Two side brackets of a 1U rack shelf hang from the front posts, and a loaded tray slides between them. Something has to tie their rear ends together so that they stay parallel, and to let a keyboard's USB lead out and hold it. Measured from the shelf's centre line and bottom edge, each bracket ends in a flange from 201.5 to 219.5 mm out, 43.66 mm high, with M4 threads at 207.5 mm, 6.83 and 36.83 mm up. The flanges' rear faces lie 356.6 mm behind the panel, and everything must end within 400 mm. When the tray is slammed home, each flange is pushed rearward with about 420 N. The brackets need about half a millimetre of adjustment at assembly. Indoor use, 20,000 a year.

The wall ties and locates; it doesn't carry the tray. So 1.2 mm DC01 is enough, pierced and blanked in one stroke and powder coated. It spans the full 439 mm over both flanges and is screwed on from behind. The 5 mm holes give M4 screws 0.5 mm of play all round for setting the brackets parallel.

A flat strip this long would bend easily, so the bottom edge folds forward into a 12 mm foot. The foot stops 195 mm from the centre, clear of the flanges, and 4 mm notches relieve the ends of its fold. There are matching notches in the top edge.

The lead leaves through a 60 x 22 mm round-ended opening in the middle, which a USB plug passes easily. Two 12 x 7 mm slots on each side take cable ties. The nearest leaves 3 mm of steel beside the opening, 2.5 times the thickness, which pierces cleanly.

The part in CadQuery (millimetres):

```python
"""Rear wall."""

import cadquery as cq

PANEL_H = 43.66
DEPTH = 360
SLOT = (12, 7)  # for cable ties
SHEET_T = 1.2  # tray and rear wall, 1.3 with the coat
SCREW_HOLE = 5
HEAD_H = 2.2
WEB_OUT = 219.5
CABLE_OPENING, TIE_X = (60, 22), (39, 69)
NOTCH_X, NOTCH_W, NOTCH_DEPTH = 197, 4, 3.5
WALL_Y = DEPTH - HEAD_H  # its back; the screw heads lie within the depth
WALL_SCREW_X, WALL_SCREW_PITCH = 207.5, 30
WALL_FOOT_W = 12  # stiffening fold

# inside bend radius equals the sheet thickness
fold = (
    cq.Workplane("YZ", origin=(NOTCH_W / 2 - NOTCH_X, 0, 0))
    .moveTo(WALL_Y - WALL_FOOT_W, 0)
    .lineTo(WALL_Y - 2 * SHEET_T, 0)
    .tangentArcPoint((WALL_Y, 2 * SHEET_T), relative=False)
    .lineTo(WALL_Y, PANEL_H)
    .lineTo(WALL_Y - SHEET_T, PANEL_H)
    .lineTo(WALL_Y - SHEET_T, 2 * SHEET_T)
    .tangentArcPoint((WALL_Y - 2 * SHEET_T, SHEET_T), relative=False)
    .lineTo(WALL_Y - WALL_FOOT_W, SHEET_T)
    .close()
    .extrude(2 * NOTCH_X - NOTCH_W)
)

wall = (
    cq.Workplane("XZ", origin=(0, WALL_Y, 0))
    .rect(2 * WEB_OUT, PANEL_H, centered=(True, False))
    .extrude(SHEET_T)
    .pushPoints([(0, 0)])
    .rect(2 * NOTCH_X - NOTCH_W, 2 * NOTCH_DEPTH)
    .cutBlind(SHEET_T)
    .union(fold)
)

wall = (
    wall.center(0, PANEL_H / 2)
    .slot2D(*CABLE_OPENING)
    .cutBlind(SHEET_T)
    .pushPoints([(side * x, 0) for x in TIE_X for side in (-1, 1)])
    .slot2D(*SLOT)
    .cutBlind(SHEET_T)
    .rarray(2 * NOTCH_X, PANEL_H, 2, 2)
    .slot2D(2 * NOTCH_DEPTH, NOTCH_W, 90)
    .cutBlind(SHEET_T)
    .rarray(2 * WALL_SCREW_X, WALL_SCREW_PITCH, 2, 2)
    .circle(SCREW_HOLE / 2)
    .cutBlind(SHEET_T)
)

result = wall
```
